A robot's swivel must turn ±180° and then stop dead at 182° either way. We do that with a loose lever on the fixed base, which the turning block pushes aside until it lands on a buffer. Please design the lever.

It lies on the base's flat top and pivots on a 10 x 14 mm shoulder screw, 186 mm from the swivel axis. The block's nose is 18 mm wide, sweeps from 123 to 147 mm from the swivel axis and clears the base by 3 mm; its lower edges are rounded to 2 mm. Two buffer rings of 30 mm diameter stand 40.3 mm to each side of the pivot and 22.4 mm nearer the swivel axis. The lever must come to rest on them at 31°.

The block pushes with 10 kN and must catch the lever wherever it was left. Within 118 mm of the axis at most 13 mm of height is free. Dusty; 300 a year.

The lever is milled from C45 flat bar and blackened. Its arm is 16 mm wide: half of that plus the ring's radius of 15 makes 23 mm, the distance from a buffer's centre to the arm's middle line at 31°.

At the stop the block's corner touches one flank about 40 mm from the pivot, and the buffer backs the other flank at the same distance. The 10 kN passes straight through, with hardly any bending and little load on the pivot.

Length decides whether the block always catches it. At 65 mm, a lever left swung toward the oncoming block has its tip corner 140 mm from the swivel axis, inside the block's 147. At 45 mm the corner would stand at 154, and the block would strike the lever's end instead of its flank.

It is 13.8 ± 0.1 mm thick, which leaves 8.8 mm of height in contact above the rounding of the block's nose, and 0.1 to 0.3 mm of play under the screw's head. At 14 mm it would be as thick as the shoulder is long and have no sure play; pinched there, it could work the screw loose as it swings. Standing straight, its tip ends 121 mm from the axis, short of the low space.

CAD program (FreeCAD, mm):

```python
"""Stop dog: the lever. The origin is its pivot, on the base's top; the arm points along -Y, toward the swivel axis 186 mm away."""

import math
import FreeCAD as App
import Part
from FreeCAD import Vector


def outline(points):
    """A polygon with round corners; a third number gives each corner a radius of its own."""
    corners = [Vector(x, y, 0) for x, y, r in points]
    arcs = []
    for i, p in enumerate(corners):
        r = points[i][2]
        back = (corners[i - 1] - p).normalize()
        ahead = (corners[(i + 1) % len(corners)] - p).normalize()
        half_angle = back.getAngle(ahead) / 2
        reach = r / math.tan(half_angle)
        middle = p + (back + ahead).normalize() * (r / math.sin(half_angle) - r)
        arcs.append((p + back * reach, middle, p + ahead * reach))
    edges = []
    for i, (start, middle, end) in enumerate(arcs):
        edges.append(Part.Arc(start, middle, end).toShape())
        edges.append(Part.LineSegment(end, arcs[(i + 1) % len(arcs)][0]).toShape())
    return Part.Face(Part.Wire(edges))


DOG_WIDE = 16
DOG_THICK = 13.8  # within 0.1, so that it swings freely on the 14 mm shoulder of its screw
DOG_LENGTH = 65  # so long that the block always meets its flank, wherever it was left


def dog_outline():
    half = [(DOG_WIDE / 2, -DOG_LENGTH, 2), (DOG_WIDE / 2, -15, 6), (12, -7, 6), (12, 11, 10)]
    return outline(half + [(-x, y, r) for x, y, r in half[::-1]])


part = dog_outline().extrude(Vector(0, 0, DOG_THICK))
pivot = Part.makeCylinder(10 / 2, DOG_THICK + 2, Vector(0, 0, -1))

result = part.cut(pivot)
Part.show(result)
```
